A hub-motor wheel on a small robot hangs on one end of a fixed steel axle, and this part presses that axle up into its seat. Taking the axle's axis as datum, the axle is 16 mm in diameter and round on its lower side, and is gripped over 48 mm of its length. The seat's flat underside lies 1.5 mm above the axis and has four M8 threads, 12 mm to either side of the grip's middle along the axle and 17 mm to either side across it. The wheel pushes up with 360 N, 69 mm outboard of the grip's middle, and so levers the inner end of the axle down. A flat in the seat takes the motor's torque. The floor is 82.5 mm below the axis, and the wheel's cover begins 41 mm outboard. Twenty are made a year.

The clamp must bear on the axle and never on the seat. Its round groove is therefore centred 0.5 mm above its top face, which leaves 2 mm of air to the seat when the screws are tight.

The screws load it far more than the wheel does. At 8 N m each M8 pulls about 5 kN. Two on one side, 17 mm from the middle, bend the block with 10 kN × 17 mm = 170 N m. Under the groove 12.5 mm of metal remain, 48 mm wide, or 1,250 mm³: 136 MPa, about half the yield of 6061-T6. That settles the thickness of 20 mm.

A length of 58 mm across the axle leaves 7.5 mm outside the 9 mm holes. It is milled from bar, groove side first. For twenty a year no casting tool would pay.

CAD program (CadQuery, mm):

```python
"""Axle clamp. Four screws, at 8 N m, draw its round groove onto the axle; 2 mm of air stay to the seat, and 12.5 mm of metal under the groove.
Its origin is the middle of its top face, 0.5 mm below the axle's axis; X runs along the axle, Z up."""

import cadquery as cq

PROFILE = 40
M8_CLEAR = 9
DECK_TOP = 363
DECK_UNDER = DECK_TOP - PROFILE
POST_LENGTH = 180
LOW_TOP = DECK_UNDER - POST_LENGTH  # top of the rail that carries the seat, above the ground; FLOOR_TOP is that rail's underside
FLOOR_TOP = LOW_TOP - PROFILE
WHEEL_D = 165
AXLE_Z = WHEEL_D / 2
AXLE_D = 16
SEAT_WIDTH = 48
SEAT_HEIGHT = 19
CLAMP_LENGTH = 58
CLAMP_THICK = 20
CLAMP_GAP = 2
CLAMP_BOLTS = (24, 34)
GROOVE_AXIS = AXLE_Z - FLOOR_TOP + SEAT_HEIGHT + CLAMP_GAP

groove = (
    cq.Workplane("YZ")
    .center(0, GROOVE_AXIS)
    .circle(AXLE_D / 2)
    .extrude(SEAT_WIDTH / 2, both=True)
)

clamp = (
    cq.Workplane("XY")
    .rect(SEAT_WIDTH, CLAMP_LENGTH)
    .extrude(-CLAMP_THICK)
    .cut(groove)
    .rarray(*CLAMP_BOLTS, 2, 2)
    .hole(M8_CLEAR)
)

result = clamp
```
